The head of a fire monitor must come off its column as a unit. This part is the head's lower end.

Below, it meets a DN65 PN16 flange: 185 mm outside, four 18 mm holes on 145 mm, raised face 122 mm, with a gasket between. M16 studs carry washers of 30 mm. Above, a stainless swivel spigot is joined on for good. Its socket has a 76.4 mm bore, 3 mm deep, and opens 48 mm above the gasket face; the spigot's own bore is 68 mm and its outside 84 mm.

Water and foam pass at 30 l/s and up to 1.6 MPa. The jet pushes with 2.4 kN, on a line that passes up to 252 mm from the middle of the gasket face. Road salt and hosing outside. We build 150 a year.

Water, salt and a weld to the spigot call for stainless 304. Turned from solid, most of a 185 mm disc would become chips above the flange, so it is investment-cast. Only the raised face, the pilot and the holes are machined.

The bore is 68 mm, the same as the spigot's, so the water meets no step there; it runs at 8.3 m/s. The flange is 20 mm thick with its 2 mm raised face. A cone from 104 to 80 mm leads into the neck and leaves the stud washers 5.5 mm of room.

At the top a 76.1 mm pilot stands 6 mm high. Half of it enters the socket and centres the spigot; the other half leaves an open groove for the weld. This is the weakest section: 2.4 kN on a lever of 208 mm at this height is 0.5 kN·m, and on 15,700 mm³ that gives 32 MPa. The water's pull, 1.6 MPa on the 68 mm bore, adds 6 MPa.

CAD program (build123d, mm):

```python
"""Monitor flange. Its gasket face lies at z = 770 and looks down; the first stud hole stands 20 degrees from +X."""

import math
from collections import namedtuple
from build123d import *

PAN_POSE = 20
PAN_Z = 907  # height from which SPIGOT_ROOT is measured
EDGE = 0.5
LEAD_IN = 1
FLANGE_HOLE = 18
MOUNT_D, MOUNT_PCD, MOUNT_FACE_D, MOUNT_FACE_H, MOUNT_BORE = 185, 145, 122, 2, 68
GASKET_Z, GASKET_T, MOUNT_TOP, MOUNT_HUB_D, MOUNT_HUB_H, NECK_D = 768, 2, 790, 104, 14, 80
SPIGOT_ROOT = -86
PIPE_SOCKET = 3
PIPE_D = 76.1
Z = Vector(0, 0, 1)
Drilling = namedtuple("Drilling", "at along d depth pitch blind sink", defaults=(0, False, 0))


def polar(r, angle, z=0):
    return Vector(r * math.cos(math.radians(angle)), r * math.sin(math.radians(angle)), z)


def ring_of(pcd, count, z=0, start=0, without=None):
    """Points on a bolt circle; the one at the angle `without` is left out."""
    return [polar(pcd / 2, a, z) for a in (start + 360 * k / count for k in range(count)) if a != without]


def on(frame, point):
    return (frame * Pos(point)).position


def way(frame, direction):
    return on(frame, direction) - frame.position


def facing(point, direction):
    """The place of a screw or fitting at point whose head looks along direction."""
    return Plane(point, z_dir=direction).location


def through(points, along, d, depth, sink=0):
    return [Drilling(Vector(p), along, d, depth, sink=sink) for p in points]


def pilot_depth(hole):
    """A blind thread is drilled three pitches deeper."""
    return hole.depth + 3 * hole.pitch * hole.blind


MOUNT_HOLES = through(ring_of(MOUNT_PCD, 4, GASKET_Z + GASKET_T + MOUNT_FACE_H, PAN_POSE), Z, FLANGE_HOLE, MOUNT_TOP - GASKET_Z - GASKET_T - MOUNT_FACE_H)


def half_section(steps):
    """Steps (d, z0, z1), or (d0, d1, z0, z1) for a taper, drawn out from the axis."""
    with BuildSketch(Plane.XZ) as sketch:
        for *d, z0, z1 in steps:
            Polygon(*dict.fromkeys([(0, z0), (d[0] / 2, z0), (d[-1] / 2, z1), (0, z1)]), align=None)
    return sketch.sketch


def turn(*steps, at=Location(), mode=Mode.ADD):
    revolve(at * half_section(steps), Axis(at.position, way(at, Z)), mode=mode)


def bore(*steps, at=Location()):
    turn(*steps, at=at, mode=Mode.SUBTRACT)


def rims(*places):
    """The circular edges at (diameter, z)."""
    return [e for e in edges().filter_by(GeomType.CIRCLE) for d, z in places if abs(2 * e.radius - d) < 0.01 and (e.arc_center - Z * z).length < 0.01]


def break_rims(size, *places):
    chamfer(rims(*places), size)


def drill(holes):
    for hole in holes:
        core, deep = hole.d - hole.pitch, pilot_depth(hole)
        steps = [(hole.d, 0, hole.depth), (core, 0, deep)]
        steps += [(core, 0, deep, deep + 0.3 * core)] * hole.blind + [(hole.sink, hole.d, 0, (hole.sink - hole.d) / 2)] * bool(hole.sink)
        bore(*steps, at=facing(hole.at, hole.along))


with BuildPart() as part:
    face, top = GASKET_Z + GASKET_T, PAN_Z + SPIGOT_ROOT
    pilot = top - 2 * PIPE_SOCKET
    turn((MOUNT_FACE_D, face, MOUNT_TOP), (MOUNT_D, face + MOUNT_FACE_H, MOUNT_TOP), (MOUNT_HUB_D, NECK_D, MOUNT_TOP, MOUNT_TOP + MOUNT_HUB_H),
        (NECK_D, MOUNT_TOP, pilot - 2), (NECK_D, PIPE_D, pilot - 2, pilot), (PIPE_D, pilot, top))
    bore((MOUNT_BORE, face, top))
    break_rims(LEAD_IN, (MOUNT_D, MOUNT_TOP))
    break_rims(EDGE, (PIPE_D, top))
    fillet(rims((MOUNT_FACE_D, face + MOUNT_FACE_H)), LEAD_IN)
    drill(MOUNT_HOLES)

result = part.part
```
